This cap closes a small hand-driven water cylinder, seats its return spring and stops its piston. The barrel's rim is the datum. The barrel is 15.4 mm outside and 12.8 mm in the bore, with two opposite lugs just below the rim, 2.6 mm wide, 2 mm long and 0.45 mm high. A 4.8 mm rod passes through. The outgoing piston must stop 11.7 mm below the rim; behind it runs a cup, 10.4 mm inside. The spring is 6.6 mm across and 13.3 mm long when fully closed, and pushes with 9 to 16 N against a rod fitting that comes down to 8 mm above the rim. Air must pass freely behind the piston. The cap goes on by hand, stays on, and is needed 240,000 times a year.

The spring decides the shape. On a flat cap it would have less than 8 mm of room with the rod pushed in, and it is 13.3 mm long when closed. I therefore sink its seat to 10.5 mm below the rim, in a well 7.2 mm wide, which leaves 18.5 mm.

The well's 1.2 mm floor ends 11.7 mm below the rim, so its underside is also the piston's stop. At rest the spring and the piston press on opposite sides of this floor, and the snap lugs carry none of that force. The well is about 9.5 mm outside and passes into the piston's cup. A 5.1 mm hole lets the rod through.

The skirt is 3.6 mm long and springs over the lugs, which then stand in two windows 3 mm wide. The windows run up through the top, so they also let air in, and the tool needs no slides. It is injection moulded in clear ABS to match the barrel.

CAD program (OpenSCAD, mm):

```openscad
// Master cap.

$fn = 96;

PITCH = 8;
DRAFT = 0.6;
SLOPE = tan(DRAFT);
SLAVE_BORE = 9.6;
MASTER_OUTER = 15.4;
MASTER_BORE = 12.8;
MASTER_FLOOR = 6.3;
MASTER_END = 39;
MASTER_CAP = 17.4;
CAP_T = 1.2;
CAP_SKIRT = 3.6;
CAP_WINDOW = 3;
CAP_PLAY = 0.1;
LUG_L = 2;
ROD_D = 4.8;
ROD_PLAY = 0.3;
PLUNGER_L = 4.2;
NOSE_L = 1.8;
FLANGE_T = 1.2;
PISTON_L = NOSE_L + PLUNGER_L + FLANGE_T;
GUIDE_T = 1;
SPRING_WELL_D = 7.2;
AREA_RATIO = pow(MASTER_BORE / SLAVE_BORE, 2);
KNUCKLE_Z = 11;
CRANK = 2;
FULL_FLEX = 62;

// A point (y, z) after a turn from +z toward +y, in degrees.
function turned(point, angle, about = [0, 0]) =
    about + [point[0] * cos(angle) + point[1] * sin(angle),
             -point[0] * sin(angle) + point[1] * cos(angle)];

function rod_pin(flex) = turned([-CRANK, -CRANK], flex, [0, KNUCKLE_Z]);

function slave_length(flex) = PITCH * norm(rod_pin(flex) - [-CRANK, 0]);

SLAVE_IN = slave_length(0);
SLAVE_STROKE = slave_length(FULL_FLEX) - SLAVE_IN;
MASTER_STROKE = SLAVE_STROKE / AREA_RATIO;
SPRING_SEAT = MASTER_FLOOR + PISTON_L + GUIDE_T + MASTER_STROKE + CAP_T;
well = MASTER_END - SPRING_SEAT;

r = MASTER_CAP / 2;
seat = (MASTER_OUTER + CAP_PLAY) / 2;
rod = (ROD_D + ROD_PLAY) / 2;
w = SPRING_WELL_D / 2;

module profile() {
    polygon([
        [w + well * SLOPE, CAP_T],
        [w, -well],
        [rod, -well],
        [rod, -well - CAP_T],
        [w + 1.1, -well - CAP_T],
        [w + 1.1 + (well + CAP_T) * SLOPE, 0],
        [seat, 0],
        [seat, 0.8 - CAP_SKIRT],
        [seat + 0.2, -CAP_SKIRT],
        [r, -CAP_SKIRT],
        [r - 0.06, CAP_T - 0.3],
        [r - 0.36, CAP_T]
    ]);
}

module windows() {
    depth = r - MASTER_BORE / 2 + 0.3;
    for (x = [-r, r])
        translate([x - depth, -CAP_WINDOW / 2, -LUG_L - CAP_PLAY / 2])
            cube([2 * depth, CAP_WINDOW, PITCH]);
}

difference() {
    rotate_extrude() profile();
    windows();
}
```
